- Carries the name on the front door of a household sewing machine.
- Datum: centre of a recess in the door, 118.4 mm long, 17.4 mm high and 0.3 mm deep, with 2 mm corner radii. Its floor is flat.
- The door is white ABS and is wiped with a damp cloth. Hands and fabric brush across it whenever the door is used.
- Nothing stands in front of the shut door, but when it is swung down open by 101°, its face hangs only 2.5 mm above the table at the recess. The plate must stand less proud than that. No stop holds the door there: it sinks on until it lies on the table, and the plate must bear its free end. There is no other mechanical load.
- 30,000 a year.

A plain plate moulded in ABS matches the door in colour and can be glued to it without a screw showing.

It measures 118 × 17 mm, which leaves 0.2 mm all round in the recess, and it repeats the 2 mm corners. The recess locates it while the glue sets.

At 1.8 mm thick it stands 1.5 mm proud, so it reads as a raised bar and leaves 1.0 mm to the table when the door is open by 101°. The door then sinks about 0.4° further and lies on the plate's top edge. This presses the plate into its recess with less than the door's own weight, which ABS and glue bear, but the table will scuff that edge. The lettering is not drawn. The sides lean in by 3°. This lets the plate leave the mould, but it does nothing for passing cloth: over the 1.5 mm that stands proud, the lean alone would bring the sides in by only 0.08 mm and leave a sharp front edge, where hands and fabric can catch. So the front edge is rounded by 0.5 mm all round.

The part in CadQuery (millimetres):

```python
"""Badge plate."""

import cadquery as cq

BADGE_L = 118
BADGE_H = 17
EDGE_R = 0.5  # front edge, for passing hands and cloth

outline = cq.Sketch().rect(BADGE_L, BADGE_H).vertices().fillet(2)

result = cq.Workplane("XY").placeSketch(outline).extrude(1.8, taper=3).faces(">Z").edges().fillet(EDGE_R)
```
